We need the base of a benchtop shaker, 200 a year. It carries everything and keeps three crank bearings in line.

Datum: main shaft axis; x right, y back, in mm.
- Main bearing housing: 60 spigot at (0,0), four M6 at (±30.4,±30.4)
- Two guide housings: 20 spigots at (±125,-112), each with three M5 from below on a 49 circle, one of them straight back
- Feet: M8 at (±189,-185) and (±189,305)
- Motor bracket: M5 at (±60,294.7±18)
- Rubber posts: M6 from below at (±135,0) and (0,±135)
- Shell tabs: M4 from below at x ±211.5, y -140, 150, 242, 310
- Speed sensor: M3 at (±9.5,-100)
- Earth: M4 at (-170,270)

The shell above measures 450 x 550, from y -210 to 340, with 30 mm front corners. Nothing may stick out past it. Fan air enters from below near y 288. The shaft axis carries 430 N and about 27 N m of tipping. Spills are possible.

The three spigots decide the part: the cranks bind if their centres wander. One flat plate lets all three bores be made in one set-up, which a folded tray would not do as simply.

I take 7.94 mm S235, laser-cut, then drilled, tapped and bored, and zinc-plated against spills. Between the feet, 430 N on the shaft axis gives 430 x 185 x 305 / 490 = 49,500 N mm. Across the 60 bore and two post holes, 375 mm of width remains. The section modulus is 375 x 7.94² / 6 = 3,940 mm³, so the stress is 13 MPa; the tipping adds at most 27,000 / 3,940 = 7 MPa. The thickness also gives the M8 feet and M6 screws about one diameter of thread or more.

The outline is 448 x 548, 1 mm inside the shell all round, with 29 mm front corners to follow it. Six slots, 60 x 9, let air in on both sides of the motor. The lower edges and the top outline are broken by 0.3 mm for hands.

CAD program (CadQuery, mm):

```python
"""Chassis."""

from math import cos, radians, sin
import cadquery as cq

SHEET = 1.52
EDGE_BREAK = 0.3  # on cut edges that a hand meets
CLEAR = {3: 3.4, 4: 4.5, 5: 5.5, 6: 6.6, 8: 9}
MIDDLE = [(0, 0)]


def polar(r, angle):
    return r * cos(radians(angle)), r * sin(radians(angle))


def bolt_circle(d, count, start=0):
    return [polar(d / 2, start + 360 * i / count) for i in range(count)]


def grid(xs, ys):
    return [(x, y) for y in ys for x in xs]


def both(v):
    return -v, v


def shifted(points, *centres):
    return [(cx + x, cy + y) for cx, cy in centres for x, y in points]


BASE_W, BASE_FRONT, BASE_REAR, BASE_R = 450, -210, 340, 30
CHASSIS_T = 7.94
CHASSIS_INSET = 1
WALL_X = BASE_W / 2 - SHEET
FEET = grid(both(189), (-185, 305))
TAB_REACH = 12
SHELL_TABS = grid(both(WALL_X - TAB_REACH), (-140, 150))
HOUSING_TABS = grid(both(WALL_X - TAB_REACH), (242, 310))
AIR_SLOTS = grid([s * x for s in (-1, 1) for x in (100, 120, 140)], (288,))
EARTH_AT = (-170, 270)
SPIGOT_D = 60
MAIN_BOLTS = bolt_circle(86, 4, 45)
FORK_Y = -100
FORK_BOLTS = grid(both(9.5), (FORK_Y,))
MOTOR_Y = 294.7
BRACKET_BOLTS = grid(both(60), both(18))
GUIDES = grid(both(125), (-112,))
GUIDE_BOLTS = bolt_circle(49, 3, 90)
GUIDE_PILOT = 20
SOFT_POSTS = bolt_circle(270, 4)

CHASSIS_BORES = {SPIGOT_D: MIDDLE, GUIDE_PILOT: GUIDES}
CHASSIS_HOLES = {CLEAR[4]: SHELL_TABS + HOUSING_TABS, CLEAR[5]: shifted(GUIDE_BOLTS, *GUIDES), CLEAR[6]: SOFT_POSTS}
CHASSIS_THREADS = {8: FEET, 6: MAIN_BOLTS, 5: shifted(BRACKET_BOLTS, (0, MOTOR_Y)), 4: [EARTH_AT], 3: FORK_BOLTS}

chassis = (
    cq.Workplane("XY")
    .center(0, (BASE_FRONT + BASE_REAR) / 2)
    .rect(BASE_W - 2 * CHASSIS_INSET, BASE_REAR - BASE_FRONT - 2 * CHASSIS_INSET)
    .extrude(CHASSIS_T)
    .edges("|Z and <Y").fillet(BASE_R - CHASSIS_INSET)
    .edges("|Z and >Y").fillet(3)
)
chassis = chassis.cut(cq.Workplane("XY").pushPoints(AIR_SLOTS).slot2D(60, 9, 90).extrude(CHASSIS_T))
for d, at in {**CHASSIS_BORES, **CHASSIS_HOLES, **CHASSIS_THREADS}.items():
    chassis = chassis.cut(cq.Workplane("XY").pushPoints(at).circle(d / 2).extrude(CHASSIS_T))

underside = chassis.faces("<Z").edges().vals()
top_outline = chassis.faces(">Z").val().outerWire().Edges()
result = chassis.newObject(underside + top_outline).chamfer(EDGE_BREAK)
```
